Design the lid of a desk keypad. The case is 180 x 65 mm, and the lid closes it flush with the base's outline, which has 2 mm corners. Its top lies 35 mm above the desk; the parts under it reach up to 31 mm.

From the keypad's centre: four M4 cap screws at (±84, ±26.5) come down through the lid, each with a nut drawn up from below. At the right a separate 3 mm key plate hangs under the lid, held by two M2 x 8 screws from below at (27.5, ±26.5). It carries four keys, 8 mm across, at x 42 and 70.5, y ±12.5, and fingers must reach them from above.

A press of 12 N may miss the keys and land on the lid. The laboratory wants to see the wiring inside. One is needed a year.

The wiring should be visible, so the lid is clear acrylic, laser cut. The 4 mm between the parts below and the case's top is a stock thickness and deep enough for the two M2 threads that hold the key plate. M2 x 8 screws are too long for it: through 3 mm of key plate and 4 mm of lid, their tips would stand 1 mm proud of the top, where a finger may land. The key plate's designer is therefore asked for M2 x 6, which still hold by 3 mm of thread and end 1 mm below the top. The lid's holes are the same for both lengths.

One window of 53 x 47 mm, centred at x 55.5, opens over all four keys. Its corners have a large radius of 14 mm. With square corners only about 1.4 mm of acrylic would remain beside the right-hand M4 holes; now it is 7 mm.

Above and below the window, strips 9 mm wide remain. They are the weak section. With 12 N on one of them and the lid held only at its end screws, 168 mm apart, bending reaches about 370 N mm. Over that strip's 24 mm³ it is under 16 MPa, low for acrylic.

The M4 holes are 4.5 mm. Nuts below clamp the lid at its screws, so tightening does not bend it.

The model, in CadQuery:

```python
"""Keypad lid. The origin is at the keypad's centre, on the lid's underside, 31 mm above the desk."""

import cadquery as cq

CLEAR = {2: 2.4, 2.5: 2.9, 3: 3.4, 4: 4.5, 5: 5.5, 6: 6.6}  # clearance hole for each screw size


def corners(width, height):
    return [(x * width / 2, y * height / 2) for x in (-1, 1) for y in (-1, 1)]


KEYPAD = (180, 65, 35)
KEYPAD_R = 2
KEYPAD_LID_T = 4
KEYPAD_SCREWS = corners(168, 53)
KEY_WINDOW, KEY_CENTRE_X = (53, 47, 14), 55.5
KEY_PLATE_SCREWS = ((27.5, -26.5), (27.5, 26.5))  # M2 x 6 from below, whose tips end 1 under the lid's top


window = (
    cq.Workplane("XY")
    .center(KEY_CENTRE_X, 0)
    .rect(*KEY_WINDOW[:2])
    .extrude(KEYPAD_LID_T)
    .edges("|Z")
    .fillet(KEY_WINDOW[2])
)

result = (
    cq.Workplane("XY")
    .rect(*KEYPAD[:2])
    .extrude(KEYPAD_LID_T)
    .edges("|Z")
    .fillet(KEYPAD_R)
    .cut(window)
    .faces(">Z")
    .workplane(origin=(0, 0, 0))
    .pushPoints(KEYPAD_SCREWS)
    .hole(CLEAR[4])
    .pushPoints(KEY_PLATE_SCREWS)
    .hole(2)
)
```
